- Holds the syringe of a bench pump and the driven end of its lead screw. 400 a year.
- Datum: deck top, under the screw's axis; x = 0 lies 15 right of the plane that takes the barrel's flange.
- Barrels 8 to 36 outside, laid in from above; a 22.5 one has its axis at y -27, z 25.9.
- Screw axis z 9. Radial bearing 13 x 5 from x -14.5, then a 0.8 wave washer; thrust bearing 12 x 4.5 from x -7, pressing left; pulley 20.7 across, x -1.8 to 12.2, its belt going down.
- Clamp arm 13 wide on a post at y -55, reaching rearward. Its guide, 11 across, enters 15 from below.
- A rail end, 9 x 6.5 at y -36, reaches 3.5 in.
- A motor bracket hangs under the 1.5 mm deck.
- Thrust 196 N; drips, ethanol.
- Room: y -66 to 21, x to 18.

Flange and thrust bearing push against each other through this one block, so it is a solid piece: 6061-T6, milled and hard anodised with masked seats.

A 90 degree V with its apex at z 10 and a 3 mm root supports the smallest barrel on both flanks. The block is 33 high, with a rounded hump over the drive.

The bearing seat is 6.3 deep from the left. The pulley's pocket, 20 x 23 and 21 deep, opens downward for belt and assembly; its 3.5 corners suit a 7 mm cutter. Between seat and pocket stands a 1.7 mm wall that takes the thrust. In shear it sees 196 / (3.14 x 13 x 1.7) = 2.8 MPa.

A slot 14 wide lets the arm down onto barrels under about 19 mm and stops it swinging there. The guide's seat is 15.5 deep. A notch 10 x 7 clears the rail. Five M4 threads, 9.5 deep, open at the underside; three also carry the motor bracket.

The part in OpenSCAD (millimetres):

```openscad
// Holder.

$fn = 96;

BREAK = 0.4;  // broken edges of the milled blocks
RAIL_Y = -36;
BLOCK_FRONT = -63;
BLOCK_REAR = 19;
BLOCK_L = 30;
HUMP_R = 15;
HOLDER_H = 33;
// the V takes barrels of 6 to 41 on both flanks
V_Y = -27;
V_APEX = 10;
V_R = 3;
SLOT_W = 14;
SLOT_FLOOR = 17;
POST_Y = -55;
HOLDER_SCREWS = [[-11, -58], [11, -58]];
BRACKET_SCREWS = [[-8, -19], [9, -19], [-8, 13.5]];  // these also carry the motor
TAP_DEPTH = 9.5;
// over the rail's end
NOTCH_L = 8;
NOTCH_W = 10;
NOTCH_H = 7;
// for thrust bearing and pulley
POCKET_X = 3;
POCKET_L = 20;
POCKET_W = 23;
POCKET_H = 21;
POCKET_R = 3.5;
SCREW_Z = 9;
BEARING_D = 13;
BEARING_W = 5;
BEARING_SUNK = 0.5;
WALL_HOLE = 7;
WAVE_H = 0.8;
HOLDER_SEAT = BEARING_SUNK + BEARING_W + WAVE_H;
BUSH_D = 11;
BUSH_SEAT = 15.5;
POST_HOLE = 8.5;
eps = 0.01;

module rounded_rectangle(l, w, r) {
    offset(r) square([l - 2 * r, w - 2 * r], center = true);
}

// side view of the block, without the V
module block_outline() {
    hull() {
        polygon([[BLOCK_FRONT, 0], [BLOCK_REAR, 0], [BLOCK_FRONT, HOLDER_H]]);
        translate([BLOCK_REAR - HUMP_R, HOLDER_H - HUMP_R]) circle(HUMP_R);
    }
}

// 90 degree V, with the centre of its root radius at the origin
module v_outline() {
    half = HOLDER_H + V_R * sqrt(2);
    hull() {
        circle(V_R);
        polygon([[0, 0], [half, HOLDER_H], [-half, HOLDER_H]]);
    }
}

module block() {
    rotate([90, 0, 90]) hull() {
        linear_extrude(BLOCK_L - 2 * BREAK, center = true) block_outline();
        linear_extrude(BLOCK_L, center = true) offset(delta = -BREAK) block_outline();
    }
}

// the V, flared at both ends to break its edges
module v_groove() {
    translate([0, V_Y, V_APEX + V_R * sqrt(2)]) rotate([90, 0, 90]) {
        linear_extrude(BLOCK_L + 2 * eps, center = true) v_outline();
        for (side = [0, 1])
            mirror([0, 0, side])
                translate([0, 0, BLOCK_L / 2 - BREAK])
                    linear_extrude(BREAK + eps, scale = (V_R + BREAK + eps) / V_R) v_outline();
    }
}

module holder() {
    difference() {
        block();
        v_groove();

        // slot for the clamp arm
        translate([-SLOT_W / 2, BLOCK_FRONT - eps, SLOT_FLOOR])
            cube([SLOT_W, V_Y - BLOCK_FRONT + eps, HOLDER_H]);

        // seat of the guide bush
        translate([0, POST_Y, -eps]) {
            cylinder(d = POST_HOLE, h = HOLDER_H + 2 * eps);
            cylinder(d = BUSH_D, h = BUSH_SEAT + eps);
        }

        // bearing seat
        translate([-BLOCK_L / 2 - eps, 0, SCREW_Z]) rotate([0, 90, 0]) {
            cylinder(d = WALL_HOLE, h = BLOCK_L / 2 + eps);
            cylinder(d = BEARING_D, h = HOLDER_SEAT + eps);
        }

        translate([POCKET_X, 0, -eps])
            linear_extrude(POCKET_H + eps) rounded_rectangle(POCKET_L, POCKET_W, POCKET_R);

        translate([-BLOCK_L / 2, RAIL_Y, -eps])
            linear_extrude(NOTCH_H + eps) rounded_rectangle(2 * NOTCH_L, NOTCH_W, POCKET_R);

        for (p = concat(HOLDER_SCREWS, BRACKET_SCREWS))
            translate([p[0], p[1], -eps]) cylinder(r = 2, h = TAP_DEPTH + eps);
    }
}

holder();
```
